Behind a sprayer's tank, a floor carries a petrol engine, a pump and the fan's pedestal on two frame tubes.

Datum: machine centreline (plus is left) and the engine's mounting face; distances run rearward.
- Tubes: 40 mm wide, centred at ±214, ending at 278.
- Pedestal feet: ±80 wide, at 10 and 268.
- The engine (15 kg, centred near -300) stands on two crosswise bars held by M8 bolts at -408 and -162, at 37 and 113.
- Below those bars, bolt heads 15 mm across and 5.3 mm high project at -366 and -204, at 37 and 113.
- Pump (9 kg): M8 bolts at 170 and 310, at 20 and 170.
- Each belt is tightened by shifting engine or pump 10 mm either way, sideways.
- Bumps of 3 g, spray, vibration. 300 a year.

A single flat plate, 767 x 270 mm, keeps engine, pump and fan in line. I make it 6 mm thick so that the engine's 5.3 mm bolt heads sink into it; two of them lie right over a frame tube.

Every mounting hole is a crosswise slot with 20 mm of travel: 9 mm wide for the M8 bolts, 18 mm for the heads. The engine sets the fan belt first, then the pump sets its own.

The engine hangs outside the tube, about 66 mm beyond its edge. At 3 g that is 450 N x 66 mm = 30 N m across 195 mm of plate, or 25 MPa.

The rear corners outside the tubes and a 110 x 160 mm opening under the pedestal carry nothing, so they are cut away and save about 2 kg. Mild steel, laser-cut in one pass, is welded to the tubes and painted.

The part in FreeCAD (millimetres):

```python
"""Deck. x runs left from the centreline and y rearward; the engine's mounting face is at y = 1640, the plate's underside at z = 945."""

import FreeCAD as App
import Part
from FreeCAD import Vector

RAIL_X = 224
RAIL_W = 60
RAIL_IN = RAIL_X - RAIL_W / 2
TAKE_UP = 10
RACK = 40
RACK_TOP = 945
RACK_END = 1918
STRINGER_X = RAIL_IN + RACK / 2
DECK_Z = RACK_TOP + 6
PETROL = (-300, 1640, DECK_Z + 12)
PUMP = (240, 1640, DECK_Z)
PETROL_FEET, SLIDE_X, SLIDE_Y = (-66, 96), (-108, 138), (37, 113)
PETROL_NUTS = [(PETROL[0] + x, PETROL[1] + y) for x in PETROL_FEET for y in SLIDE_Y]
SLIDE_BOLTS = [(PETROL[0] + x, PETROL[1] + y) for x in SLIDE_X for y in SLIDE_Y]
PUMP_BOLTS = [(PUMP[0] + x, PUMP[1] + y) for x in (-70, 70) for y in (20, 170)]
PILLOW_Y = (1680, 1880)


def block(x0, x1, y0, y1, z0, z1, radius):
    """A box with rounded upright edges."""
    box = Part.makeBox(x1 - x0, y1 - y0, z1 - z0, Vector(x0, y0, z0))
    return box.makeFillet(radius, [e for e in box.Edges if e.BoundBox.ZLength > (z1 - z0) / 2])


def slots(d, z0, z1, *points):
    """Slots along x, in which a piece is set."""
    r = d / 2
    solids = []
    for x, y in points:
        left, right = x - TAKE_UP, x + TAKE_UP
        wire = Part.Wire([
            Part.LineSegment(Vector(left, y - r, z0), Vector(right, y - r, z0)).toShape(),
            Part.Arc(Vector(right, y - r, z0), Vector(right + r, y, z0), Vector(right, y + r, z0)).toShape(),
            Part.LineSegment(Vector(right, y + r, z0), Vector(left, y + r, z0)).toShape(),
            Part.Arc(Vector(left, y + r, z0), Vector(left - r, y, z0), Vector(left, y - r, z0)).toShape(),
        ])
        solids.append(Part.Face(wire).extrude(Vector(0, 0, z1 - z0)))
    return solids


deck = block(PETROL[0] - 132, PUMP[0] + 95, PETROL[1], RACK_END - 8, RACK_TOP, DECK_Z, 15)
for x0, x1 in ((-500, -STRINGER_X - 12), (STRINGER_X + 12, 500)):
    deck = deck.cut(block(x0, x1, PETROL[1] + 195, RACK_END + 30, RACK_TOP, DECK_Z, 15))
deck = deck.cut(block(-55, 55, PILLOW_Y[0] + 20, PILLOW_Y[1] - 20, RACK_TOP, DECK_Z, 25))
deck = deck.cut(slots(9, RACK_TOP, DECK_Z, *SLIDE_BOLTS, *PUMP_BOLTS))
deck = deck.cut(slots(18, RACK_TOP, DECK_Z, *PETROL_NUTS))  # for the heads of the engine's bolts

result = deck
Part.show(result)
```
